- Slows the motor's pinion in the lift of a 1000 kg jacking robot.
- Mate: a 20-tooth pinion, module 2.5, 20 degrees, 92.5 mm away.
- Shaft: 30 mm, with a seat 58 mm long and a round-ended key 8 x 7 x 50 sunk 4 mm into it.
- Along the shaft, from one end of that seat: the pinion's teeth lie at 3 to 33 mm, and a bearing's flange beside the pinion begins at 34 mm. The flange of the shaft's own bearing ends 0.5 mm before the seat, and a 40 mm shoulder stands at 58 mm.
- A cover lies 75 mm above the axis.
- Torque: 220 N m while lifting, 520 N m peak. It turns about half a turn each lift, always over the same teeth.
- Greased once a year.
- One per robot, 300 a year.

Centre distance and module leave 54 teeth, with a tip radius of 70 mm under the cover. The load always falls on the same half of the rim, so wear decides the material: 16MnCr5, turned, broached, hobbed and case-hardened, with the bore ground afterwards.

The tooth force is 220 / 0.0675 = 3.3 kN. A face of 24 mm gives about 130 MPa at the root, and about 310 at the peak. The teeth run from 4 to 28 mm, inside the pinion's width and 6 mm clear of the bearing's flange.

The key needs more length than the teeth. It carries 220 / 0.015 = 14.7 kN on 42 mm of straight flank, 3 mm high, which is 117 MPa, and about 275 at the peak. So a hub of 50 mm diameter runs the full 58 mm of the seat. It also fixes the gear endwise, and is slim enough to pass the pinion's bearing.

The model, in CadQuery:

```python
"""Lift gear."""

import math
import cadquery as cq

LEAD = 0.5  # lead-in chamfer at both ends of the bore


def polar(r, angle):
    return r * math.cos(math.radians(angle)), r * math.sin(math.radians(angle))


GEAR_M, GEAR_Z, GEAR_W, GEAR_HUB, GEAR_BORE, GEAR_SEAT_L, GEAR_STEP = 2.5, 54, 24, 50, 30, 58, 4
BACKLASH = 0.2
GEAR_KEY = (8, 7, 50, 4, 3.3)


def toothed(module, teeth, z0, width):
    """A 20 degree involute wheel with a tooth on +x."""
    pitch, pressure = module * teeth / 2, math.radians(20)
    base, tip, root = pitch * math.cos(pressure), pitch + module, pitch - 1.25 * module
    involute = lambda a: math.tan(a) - a
    half = lambda r: math.degrees((math.pi * module - BACKLASH) / 4 / pitch + involute(pressure) - involute(math.acos(base / r)))
    radii = [root + (tip - root) * (k / 4) ** 1.5 for k in range(5)]
    wheel = cq.Workplane("XY", origin=(0, 0, z0)).moveTo(*polar(root, -half(root)))
    for a in (360 * k / teeth for k in range(teeth)):
        wheel = (
            wheel.spline([polar(r, a - half(r)) for r in radii[1:]], includeCurrent=True)
            .threePointArc(polar(tip, a), polar(tip, a + half(tip)))
            .spline([polar(r, a + half(r)) for r in radii[-2::-1]], includeCurrent=True)
            .threePointArc(polar(root, a + 180 / teeth), polar(root, a + 360 / teeth - half(root)))
        )
    return wheel.close().extrude(width)


def make_lift_gear():
    keyway = cq.Workplane("XY").box(
        GEAR_BORE / 2 + GEAR_KEY[4], GEAR_KEY[0], GEAR_SEAT_L, centered=(False, True, False)
    )
    return (
        cq.Workplane("XY")
        .circle(GEAR_HUB / 2)
        .extrude(GEAR_SEAT_L)
        .union(toothed(GEAR_M, GEAR_Z, GEAR_STEP, GEAR_W))
        .faces(">Z")
        .workplane()
        .hole(GEAR_BORE)
        .edges(cq.selectors.RadiusNthSelector(0))
        .chamfer(LEAD)
        .cut(keyway)
    )


result = make_lift_gear()
```
